A steel mast, 20 mm across, carries a saline bag and its scale above a bedside console, and needs a firm foot that lets it be taken out from above; the worst pull is 25 N sideways, 520 mm above the foot's top. From the mast's axis at that top, x forward and y toward the cart's middle, a 3 mm upright plate has its face at y = 32.9 mm with 5.5 mm holes at x = ±9, 15 and 30 mm down, and a 10 mm plate lies on top with countersunk M4 holes at (−11, 22) and (1, 22). The mast's end is 54 mm down, the scale's cable comes out of it with an 8 mm plug, only the rear is open to a key, and 100 feet are needed a year.

The pull makes 25 × 520 = 13 N m, and any play at the foot shows many times over at the bag. The mast therefore sits 54 mm deep in a 20.1 mm bore, and two M6 set screws from the rear, 36 and 48 mm down, press it against the far wall.

The block is milled from 6061 bar, 32 × 47 × 60 mm, because bore, faces and threads must lie true to each other and 100 a year need no casting. Below the mast a 6 mm ledge carries its weight, and a 12 mm hole lets the plug through.

Four M5 threads, 10 mm deep, hold the block to the upright plate. Alone, that 3 mm plate would bend when the mast is pulled sideways. Two M4 threads in the top tie the block to the 10 mm plate as well, which takes this pull in its own plane. About 3.9 mm of wall is left at the bore's thinnest side.

CAD program (build123d, mm):

```python
"""Mast socket. It is screwed to the 3 mm upright plate (the cheek), and its top is set flush with the flange folded from that plate's upper edge, under the 10 mm plate. Its origin lies in the mouth of the bore."""

import math
from collections import namedtuple
from build123d import *

X, Y, Z = Vector(1, 0, 0), Vector(0, 1, 0), Vector(0, 0, 1)
CUT = Mode.SUBTRACT
SIDES = (-1, 1)
Bore = namedtuple("Bore", "at along d depth kind", defaults=["through"])  # kind: through, blind, flat, sunk, seat, ream, ream blind, tap, tap blind
PITCH = {3: 0.5, 4: 0.7, 5: 0.8, 6: 1, 8: 1.25, 12: 1.75}
TAP_DRILL = {3: 2.5, 4: 3.3, 5: 4.2, 6: 5, 8: 6.8, 12: 10.2}
CLEAR = {3: 3.4, 4: 4.5, 5: 5.5, 6: 6.6, 8: 9}
SUNK_HEAD = 2.24  # ISO 10642, times d
LEAD_IN = 0.3
CHEEK_T = 3
CHEEK_IN = 50.1
CHEEK_TOP = 1128
MAST_AT = (-81, -86)
MAST_D = 20
MAST_Z = (1074, 1676)
SOCKET_Z, SOCKET_HALF, SOCKET_SET_Z = (1068, CHEEK_TOP), 16, (1080, 1092)
SOCKET_SCREWS = [(s * 9, z) for s in SIDES for z in (1098, 1113)]
SOCKET_TIE_X = (-92, -80)
SOCKET_TIE_Y = -64
SOCKET_FACE = -CHEEK_IN - CHEEK_T - MAST_AT[1]
SOCKET_SEAT, SOCKET_WAY = Bore((0, 0, 0), -Z, MAST_D + 0.1, SOCKET_Z[1] - MAST_Z[0], "seat"), Bore((0, 0, 0), -Z, 12, SOCKET_Z[1] - SOCKET_Z[0])
SOCKET_HOLES = [*(Bore((x, SOCKET_FACE, z - SOCKET_Z[1]), -Y, 5, 10, "tap blind") for x, z in SOCKET_SCREWS), *(Bore((-SOCKET_HALF, 0, z - SOCKET_Z[1]), X, 6, 7.5, "tap") for z in SOCKET_SET_Z)]
SOCKET_TIES = [Bore((x - MAST_AT[0], SOCKET_TIE_Y - MAST_AT[1], 0), -Z, 4, 7, "tap blind") for x in SOCKET_TIE_X]


def turned(*profile, at=Plane.XY):
    """The solid that a profile of (radius, z) sweeps about z."""
    return at * Solid.revolve(Face(Wire.make_polygon([(r, 0, z) for r, z in profile])), 360, Axis.Z)


def point_depth(d):
    return d / 2 / math.tan(math.radians(59))


def drill(holes):
    """Sinks each Bore: blind ones end in the drill's point, and a blind thread has three pitches of core hole beyond it."""
    tools = []
    for hole in holes:
        r, deep = hole.d / 2, hole.depth
        if hole.kind == "tap blind":
            core, end = TAP_DRILL[hole.d] / 2, deep + 3 * PITCH[hole.d]
            profile = [(r, -1), (r, deep), (core, deep), (core, end), (0, end + point_depth(2 * core))]
        elif hole.kind == "ream blind":
            profile = [(r, -1), (r, deep), (r - 0.1, deep), (r - 0.1, deep + 0.7), (0, deep + 0.7 + point_depth(hole.d - 0.2))]
        elif hole.kind == "blind":
            profile = [(r, -1), (r, deep), (0, deep + point_depth(hole.d))]
        elif hole.kind == "sunk":
            head, r = SUNK_HEAD * r, CLEAR[hole.d] / 2
            profile = [(head, -1), (head, 0), (r, head - r), (r, deep + 1), (0, deep + 1)]
        else:
            end = deep + (hole.kind not in ("flat", "seat"))
            profile = [(r, -1), (r, end), (0, end)]
        if "ream" in hole.kind or hole.kind == "seat":
            profile[:1] = [(r + LEAD_IN, -1), (r + LEAD_IN, 0), (r, LEAD_IN)]
        tools.append(turned((0, -1), *profile, at=Plane(hole.at, z_dir=hole.along)))
    add(tools, mode=CUT)


def outline(points, plane=Plane.XY):
    """A closed outline through (x, y, corner radius), as a face on plane."""
    marks = []
    for before, (x, y, r), after in zip(points[-1:] + points, points, points[1:] + points[:1]):
        corner = Vector(x, y)
        a, b = ((Vector(*p[:2]) - corner).normalized() for p in (before, after))
        half = math.radians(a.get_angle(b)) / 2
        marks.append([corner + a * (r / math.tan(half)), corner + (a + b).normalized() * (r / math.sin(half) - r), corner + b * (r / math.tan(half))] if r else [corner])
    edges = []
    for mark, following in zip(marks, marks[1:] + marks[:1]):
        edges += [Edge.make_three_point_arc(*mark)] if len(mark) > 1 else []
        edges.append(Edge.make_line(mark[-1], following[0]))
    return plane * Face(Wire(edges))


high = SOCKET_Z[1] - SOCKET_Z[0]
with BuildPart() as socket:
    extrude(outline([(-SOCKET_HALF, -14, 4), (SOCKET_HALF, -14, 4), (SOCKET_HALF, SOCKET_FACE, 0), (-SOCKET_HALF, SOCKET_FACE, 0)]), high, -Z)
    drill([SOCKET_SEAT, SOCKET_WAY, *SOCKET_HOLES, *SOCKET_TIES])

result = socket.part
```
